- Inside the base drum of a slewing robot, this piece carries two rubber-like buffers that end the turn, one for each direction.
- Datum: the slew axis and the underside of the drum's top flange. The drum's inner wall is at radius 280.5 mm.
- Each buffer is 100 mm in diameter and 80 long, with an M12 stud 12 mm long. Its centre must lie 54 mm below the flange, near radius 223.
- A radial stop arm presses on the buffer. At full compression its face stands 15° from this piece's centre line.
- Force: up to 50 kN, sideways, from either side but never both.
- Keep clear of the leads: they loop more than 130 mm below the flange, and rise inside radius 150.
- One for each robot, 60 a year.

Two buffers back to back, each facing a stop arm that arrives at an angle, suggest a wedge. Its flanks open at 10° to the centre line, so the arm lies within 5° of square when the force peaks.

It is flame cut from 101.6 mm S235 plate; that thickness becomes its height and backs nearly the whole buffer. The narrow end is 12 mm wide at radius 171. The other follows the drum's wall, where the wedge is 50 mm wide. If the drum side alone took 50 kN, 58 mm away, bending would be about 68 MPa; the top face can be welded to the flange as well.

Each flank has an M12 hole 52 mm from the narrow end. The wedge is only 30 mm thick there, so the holes meet. Both are drilled before either is tapped, and the 12 mm studs stop short of each other.

The model, in FreeCAD:

```python
"""Buffer wedge. Welded into the corner of drum and flange; the stop arm lies nearly square on its buffers at the end of their stroke. The two tap holes meet."""

import math
import FreeCAD as App
import Part
from FreeCAD import Vector

SIDES = (-1, 1)
T10 = 9.53
T100 = 101.6
PITCH = {3: 0.5, 4: 0.7, 5: 0.8, 6: 1, 8: 1.25, 10: 1.5, 12: 1.75, 16: 2}
DRUM_D = 580
DRUM_INSIDE = DRUM_D / 2 - T10
SLEW_BUFFER_STUD = 12
SLEW_BUFFER_Z = -54
WEDGE_TIP, WEDGE_ANGLE, WEDGE_SEAT = (171, 6), 10, 52


def bearing_of(angle):
    return Vector(math.cos(math.radians(angle)), math.sin(math.radians(angle)), 0)


def tapped(shape, m, point, way, depth):
    """Cut a blind tap hole and its deeper core hole."""
    pitch = PITCH[m]
    core = round(m - pitch + 0.01, 1)
    shape = shape.cut(Part.makeCylinder(m / 2, depth, point, way))
    return shape.cut(Part.makeCylinder(core / 2, depth + 3 * pitch, point, way))


def on_wedge(side, along, z=0):
    """A point so far along one flank of the buffer wedge."""
    return Vector(WEDGE_TIP[0], side * WEDGE_TIP[1], z) + bearing_of(side * WEDGE_ANGLE) * along


def wedge_seats():
    return [(on_wedge(side, WEDGE_SEAT, SLEW_BUFFER_Z), bearing_of(side * (WEDGE_ANGLE + 90))) for side in SIDES]


# length of a flank, from the tip to the inside of the drum
tip = on_wedge(1, 0)
run = tip.dot(bearing_of(WEDGE_ANGLE))
flank = math.sqrt(run**2 - tip.dot(tip) + DRUM_INSIDE**2) - run

a, b, c, d = [on_wedge(side, along, -T100) for side, along in ((-1, 0), (-1, flank), (1, flank), (1, 0))]
profile = Part.Wire([
    Part.LineSegment(a, b).toShape(),
    Part.Arc(b, Vector(DRUM_INSIDE, 0, -T100), c).toShape(),
    Part.LineSegment(c, d).toShape(),
    Part.LineSegment(d, a).toShape(),
])
wedge = Part.Face(profile).extrude(Vector(0, 0, T100))
for seat, out in wedge_seats():
    wedge = tapped(wedge, 12, seat, out * -1, SLEW_BUFFER_STUD + 2)

result = wedge.removeSplitter()
Part.show(result)
```
